Driven by only 35 kPa of suction one way and 40 to 45 kPa of pressure the other, this piston works in an 18 H8 bore and moves a gripper's jaws by 27.5 mm. It carries two U-cup seals, 18 × 12 × 2.55 mm, and a split PTFE band 1.5 wide and 1 thick, and takes a 5.96 mm rod with an M4 stud 6.5 mm long. At the rear end of its travel its front face is 31 mm from the cylinder's front; an air port opens from 41.9 to 46.1 mm and the end plug starts at 46.6 mm, and neither seal may cross the port. Build quantity is 3,000 a year.

So little pressure leaves no force to waste on rubbing metal, so the piston is 17.6 mm across and only seals and band touch the bore. It is turned from 6061-T6.

The seals sit back to back in grooves 3 mm wide with a 12 mm root, one for suction and one for pressure. The band lies between them on a 15.9 mm root, which makes it 17.9 mm over all: 0.1 mm of play. With lands of 0.8 mm the body comes to 10.8 mm, and its rear face stops at 41.8, just ahead of the port.

An 8 mm hub extends 3.8 mm further, 1 mm short of the plug. Air flows round it from the port, and it gives depth for the rod's thread. A 6 mm seat, 2 deep, centres the rod, since a thread alone would not. The M4 hole behind it is blind, so no air can leak through.

CAD program (CadQuery, mm):

```python
"""Piston. Front face on z = 0. The rod is centred in its seat and screwed in with thread lock; the hole is blind, so no air passes."""

import math
import cadquery as cq

BREAK, FINE_BREAK = 0.3, 0.15  # broken edges and lead-ins; the fine one where a narrow shoulder bears
DRILL_POINT = 118
M4, M4_PITCH = 4, 0.7
PISTON_D, PISTON_LAND = 17.6, 0.8
HUB_D, HUB_L = 8, 3.8  # ends 1 off the plug with the jaws shut, and keeps the rear lip ahead of the port
SEAL_GROOVE_D = 12
SEAL_GROOVE_W = 3
BAND_GROOVE_D = 15.9
BAND_GROOVE_W = 1.6
BAND_AT = 2 * PISTON_LAND + SEAL_GROOVE_W
PISTON_L = 2 * BAND_AT + BAND_GROOVE_W
PISTON_GROOVES = [(PISTON_LAND, SEAL_GROOVE_W, SEAL_GROOVE_D), (BAND_AT, BAND_GROOVE_W, BAND_GROOVE_D), (PISTON_L - PISTON_LAND - SEAL_GROOVE_W, SEAL_GROOVE_W, SEAL_GROOVE_D)]
PISTON_ROD_D = 6
ROD_SEAT_L = 2
STUD_TAP = 7.6
STUD_DRILL = 8.8


def point_length(d):
    return d / 2 / math.tan(math.radians(DRILL_POINT / 2))


def turned(*points):
    """Round piece from its half section (radius, z)."""
    return cq.Workplane("XZ").polyline(points).close().revolve(360, (0, 0, 0), (0, 1, 0))


def bore(d, length, mouth=BREAK):
    """Cutter from z = 0 down: a bore with its lead-in."""
    r = d / 2
    return turned((0, 0), (r + mouth, 0), (r, -mouth), (r, -length), (0, -length))


def blind_thread(d, pitch, tapped, drilled):
    """Cutter from z = 0 down: the thread, the core hole under it and the drill's point."""
    core = d - pitch
    return turned((0, 0), (d / 2, 0), (d / 2, -tapped), (core / 2, -tapped), (core / 2, -drilled), (0, -drilled - point_length(core)))


hub = cq.Workplane("XY").circle(HUB_D / 2).extrude(-(PISTON_L + HUB_L)).faces("<Z").edges().chamfer(BREAK)
piston = (
    cq.Workplane("XY")
    .circle(PISTON_D / 2)
    .extrude(-PISTON_L)
    .edges("%CIRCLE")
    .chamfer(FINE_BREAK)
    .union(hub)
)
for start, width, root in PISTON_GROOVES:
    groove = cq.Workplane("XY", origin=(0, 0, -start)).circle(PISTON_D).circle(root / 2).extrude(-width)
    piston = piston.cut(groove)
piston = piston.cut(bore(PISTON_ROD_D, ROD_SEAT_L))
piston = piston.cut(blind_thread(M4, M4_PITCH, STUD_TAP, STUD_DRILL).translate((0, 0, -ROD_SEAT_L)))

result = piston
```
